This box houses a slope mower's electrics, high on its chassis, under a separate lid. Datum: middle of the underside; x left, y rear, mm.

- Motor controllers, 100 × 150 × 44, at x ±108, M5 at y ±55. Rectifier, 44 × 140, at x −212, M5 at y ±50. Contactor, 40 × 66, at x 212, M5 at y ±18. Aluminium heat sinks bolt on from below.
- Board, 100 × 160: six standoffs in 4.2 holes, x ±45, y 0 and ±75.
- Rubber mounts, M6: x ±175, y −50 and 60.
- Lid: M5 at x ±252, y ±65; its switches reach 33 below the rim.
- Glands 60 up: front x −208, −160 (M25), −60, −20, 65 (M20); rear x ±18, ±54 (M20). Ends, 85 up: y −48 (M20), −6 (M25).
- Isolator, 22 hole: left end, y 55, 85 up.
- Rain; 200 a year.

With this many openings and 200 boxes a year, a laser-cut, folded sheet beats a moulded box: every hole comes with the blank. I choose 2 mm aluminium 5052, which folds without cracking and is the same metal as the heat sinks. The box weighs about 1.3 kg; in steel it would be 3.8 kg, high up on a machine that works on slopes.

It is 480 × 184 mm outside. The row of units spans 466 mm, and the board needs 160 mm. At 120 mm deep, the lid's switches end 41 mm above the controllers, which leaves room for the cables to bend.

The end walls fold outwards at the top into 19 mm flanges. Clinch nuts for the lid's screws sit there, outside the sealed space. The corners are plain butted folds, closed with seam sealer before coating, so no thin aluminium has to be welded.

The model, in CadQuery:

```python
"""Control box."""

import cadquery as cq

SIDES = (1, -1)  # left, right
CLEAR = {3: 3.4, 4: 4.5, 5: 5.5, 6: 6.6, 8: 9, 10: 11, 12: 13.5, 16: 17}  # ISO 273 clearance holes
CLINCH_HOLE = {5: 6.4, 6: 8.7}  # for self-clinching nuts
BEARER_X = 175
BUFFERS_Y = (-50, 60)
BOX_HALF = (240, 92)
BOX_H = 120
BOX_T = 2
BOARD_HOLES = (90, 150)
CONTROLLER_X, CONTROLLER_HOLES, UNIT_X = 108, (-55, 55), 212
RECTIFIER_HOLES, CONTACTOR_HOLES = (-50, 50), (-18, 18)
GLAND_Z, SIDE_GLAND_Z = 60, 85
SIDE_GLANDS, FRONT_GLANDS, REAR_GLANDS = ((-48, 20), (-6, 25)), ((-208, 25), (-60, 20), (-20, 20), (65, 20), (-160, 25)), ((-54, 20), (-18, 20), (18, 20), (54, 20))  # place along the wall, thread
PANEL_HOLE = 22.3
ISOLATOR_Y = 55
LID_SCREWS = [(s * (BOX_HALF[0] + 12), y) for s in SIDES for y in (-65, 65)]

BOARD_POSTS = [(sx * BOARD_HOLES[0] / 2, sy * BOARD_HOLES[1] / 2) for sx in SIDES for sy in (-1, 0, 1)]
BUFFERS = [(s * BEARER_X, y) for s in SIDES for y in BUFFERS_Y]
CONTROLLER_SCREWS = [(s * CONTROLLER_X, y) for s in SIDES for y in CONTROLLER_HOLES]
UNIT_SCREWS = [*[(-UNIT_X, y) for y in RECTIFIER_HOLES], *[(UNIT_X, y) for y in CONTACTOR_HOLES]]

r = t = BOX_T
x, y = BOX_HALF[0] - r - t, BOX_HALF[1] - r - t
long, short = x - 2, y - 2
relief = r + t + 3  # top of the corner notches

base = (
    cq.Workplane("XY")
    .rect(2 * x, 2 * y)
    .extrude(t)
    .faces(">Z")
    .workplane()
    .pushPoints(BUFFERS)
    .hole(CLEAR[6])
    .pushPoints(CONTROLLER_SCREWS + UNIT_SCREWS)
    .hole(CLEAR[5])
    .pushPoints(BOARD_POSTS)
    .hole(4.2)
)

# rear wall with its bend; the front one mirrors it
side = (
    cq.Workplane("YZ")
    .moveTo(short, 0)
    .lineTo(y, 0)
    .tangentArcPoint((r + t, r + t))
    .lineTo(BOX_HALF[1], BOX_H)
    .lineTo(BOX_HALF[1] - t, BOX_H)
    .lineTo(BOX_HALF[1] - t, r + t)
    .tangentArcPoint((-r, -r))
    .lineTo(short, t)
    .close()
    .extrude(long + 3.5, both=True)
    .cut(cq.Workplane("XY").pushPoints([(s * (long + 5), y) for s in SIDES]).rect(10, 20).extrude(relief))
)

# end wall with its bend and the lid flange
end = (
    cq.Workplane("XZ")
    .moveTo(long, 0)
    .lineTo(x, 0)
    .tangentArcPoint((r + t, r + t))
    .lineTo(BOX_HALF[0], BOX_H - r - t)
    .tangentArcPoint((r, r))
    .lineTo(BOX_HALF[0] + r + 19, BOX_H - t)
    .lineTo(BOX_HALF[0] + r + 19, BOX_H)
    .lineTo(BOX_HALF[0] + r, BOX_H)
    .tangentArcPoint((-r - t, -r - t))
    .lineTo(BOX_HALF[0] - t, r + t)
    .tangentArcPoint((-r, -r))
    .lineTo(long, t)
    .close()
    .extrude(short + 3.5, both=True)
    .edges("|Z and >X")
    .fillet(4)
    .cut(cq.Workplane("XY").pushPoints([(x, s * (short + 5)) for s in SIDES]).rect(20, 10).extrude(relief))
)

# its four corners are filled with seam sealer before it is coated, which isn't drawn
box = base.union(side).union(side.mirror("XZ")).union(end).union(end.mirror("YZ"))

for s, glands in ((-1, FRONT_GLANDS), (1, REAR_GLANDS)):
    for at, d in glands:
        box = box.cut(
            cq.Workplane("XZ", origin=(at, s * BOX_HALF[1], GLAND_Z)).circle((d + 0.4) / 2).extrude(2 * t, both=True)
        )
    for at, d in SIDE_GLANDS:
        box = box.cut(
            cq.Workplane("YZ", origin=(s * BOX_HALF[0], at, SIDE_GLAND_Z)).circle((d + 0.4) / 2).extrude(2 * t, both=True)
        )

box = box.cut(
    cq.Workplane("YZ", origin=(BOX_HALF[0], ISOLATOR_Y, SIDE_GLAND_Z)).circle(PANEL_HOLE / 2).extrude(2 * t, both=True)
)
box = box.cut(
    cq.Workplane("XY", origin=(0, 0, BOX_H)).pushPoints(LID_SCREWS).circle(CLINCH_HOLE[5] / 2).extrude(2 * t, both=True)
)

result = box
```
